Design the upright member that carries the blades of a honey stirrer. It runs 696.3 mm between two turned end pieces, which are made to suit it and welded on. From its lower end, pairs of opposed blades are welded on at 19.6, 129.6, 179.6, 289.6, 339.6, 449.6, 499.6 and 609.6 mm, reaching 226 mm from the axis; their roots are cut to suit. The upper end piece is held by a gearbox 90 mm above, and the lower one runs in a guide 28 mm below. The drive can deliver 200 N m at 35 rpm, and in set honey all of it may land on the tip of one blade. The member is immersed in honey, washed hot and lifted out by hand with the drive. 200 are needed each year.

One jammed blade is the worst case: 200 / 0.226 = 885 N sideways, together with the full torque. At mid-span between the supports, 814 mm apart, it bends the shaft with 885 × 0.814 / 4 = 180 N m.

A DN 25 pipe in 304, 33.7 × 3.2, has a section modulus of 2,140 mm³. That gives 84 MPa of bending and 47 MPa of shear, or 117 MPa combined, against a yield of 205.

A solid 28 mm bar would be as strong in bending but weigh 3.4 kg instead of 1.7, and the stirrer is lifted by hand.

The pipe is sawn square to length and has no holes. Once the end pieces are welded in, no honey can get inside, and the plain outside is easy to polish. The stirrer is welded from alternate sides and then straightened.

CAD program (CadQuery, mm):

```python
"""Stirrer shaft."""

import cadquery as cq

PLATE_T = 4.76
OUTLET_D, OUTLET_WALL = 48.3, 2.6  # DN 40 pipe
SHAFT_D, SHAFT_WALL = 33.7, 3.2  # DN 25 pipe
RIM_Z = 875
GATE_Z = 120
FLOOR_Z = GATE_Z - OUTLET_D / 2 + OUTLET_WALL
DECK_Z = RIM_Z + PLATE_T
JOURNAL_Z0 = -35
SOCKET_Z = FLOOR_Z + 12
SOCKET_H = 38
SHAFT_L = DECK_Z + JOURNAL_Z0 - SOCKET_Z - SOCKET_H

result = (
    cq.Workplane("XY")
    .circle(SHAFT_D / 2)
    .circle(SHAFT_D / 2 - SHAFT_WALL)
    .extrude(SHAFT_L)
)
```
